A busway duct is held to a switchboard panel by a flange at its end. Datum: duct centre line at its end face; x across the bars.
- Above the flange the bars spread 400 mm wide, from 34 mm over the duct's end, so nothing closed can pass over them. This part covers the side from x = 0 outward, and a second one covers the other.
- M8 tapped holes in the duct's end at x = 17.5, y = ±50.8.
- The bar stack's side is at x = 11.9 ±0.4, with a 4 mm rubber strip on it to be pressed to 3.2 mm. The stack's edges are at y = ±33.1, with 4 mm sponge seals on them to be pressed to y = ±35.8.
- Panel room: 200 x 240 mm for this side. The fitter drills the fixing holes to suit the cabinet.
- Load: 71 N m tipping the duct in the y direction.
- It lies in the stray field of 630 A.

The flange is split on the centre line, so each half slides in from the side under the spread bars. It is flat 2 mm sheet, 179.5 x 210 mm, laser cut and deburred, with 10 mm outer corners.

Stainless 304 is not magnetic, so it hardly heats beside the bars, and holes drilled on site need no repainting.

The notch at the seam is 14.6 mm deep and 71.6 mm long. It closes round stack and edge seals and presses the rubber by 0.8 mm. The screw holes are slots, 18 x 9 mm, running toward the seam, so a half can stand further out on a thick stack. On a thin one, with its side at x = 11.5, each half must come in by 0.4 mm. Halves that reached to x = 0 would meet first, and press the rubber only to 3.6 mm instead of 3.2 mm. The seam edge therefore stands back at x = 0.5, so that the halves can close up; the slots leave 1 mm for this, and the fitter's sealant fills the seam, which is 0.2 mm wide on the thinnest stack and 1.8 mm on the thickest.

Tipping puts 71/0.1016 = 700 N on two screws, one in each half, which M8 carries easily. How far the sheet bends depends on where the fitter drills, and needs a test.

The part in CadQuery (millimetres):

```python
"""Flange half. The fitter drills the cabinet's fixing holes and seals the seam on site."""

import cadquery as cq

BAR_W, BAR_T = 65, 4  # half-hard copper; each bar bends on an inside radius of its thickness
EARTH_T = 2.5
FILM = 0.6  # four layers of 125 um polyester with their adhesive
LINER_T = 0.25
WRAPPED = BAR_T + 2 * FILM
STACK = EARTH_T + 4 * WRAPPED + 2 * LINER_T
STACK_EDGE = BAR_W / 2 + FILM
WEB = 2.5
SEAL_GAP = 2.7  # between stack and cover
CHANNEL_H = 2 * (STACK_EDGE + SEAL_GAP)
SEAT = CHANNEL_H / 2  # where a cover lies on the channels
DECK = SEAT + WEB  # the cover's outer face
BLOCK_H = 25
CLEARANCE = 9
BARREL_Z = DECK + BLOCK_H / 2
FLANGE_W, FLANGE_D, FLANGE_T, FLANGE_R = 360, 210, 2, 10
FLANGE_SLOT, FLANGE_SLOT_X = 18, 13.5
SEAM_BACK = 0.5  # from the centre line, so that the halves can close up on a thin stack
FILLER_T = 4
FILLER_SQUEEZE = 0.8
THROAT = STACK + 2 * (FILLER_T - FILLER_SQUEEZE)

throat = cq.Workplane("XY").rect(THROAT, CHANNEL_H).extrude(FLANGE_T)
slots = (
    cq.Workplane("XY")
    .pushPoints([(FLANGE_SLOT_X, -BARREL_Z), (FLANGE_SLOT_X, BARREL_Z)])
    .slot2D(FLANGE_SLOT, CLEARANCE)
    .extrude(FLANGE_T)
)

flange = (
    cq.Workplane("XY", origin=(SEAM_BACK, 0, 0))
    .box(FLANGE_W / 2 - SEAM_BACK, FLANGE_D, FLANGE_T, centered=(False, True, False))
    .edges("|Z and >X")
    .fillet(FLANGE_R)
    .cut(throat)
    .cut(slots)
)

result = flange
```
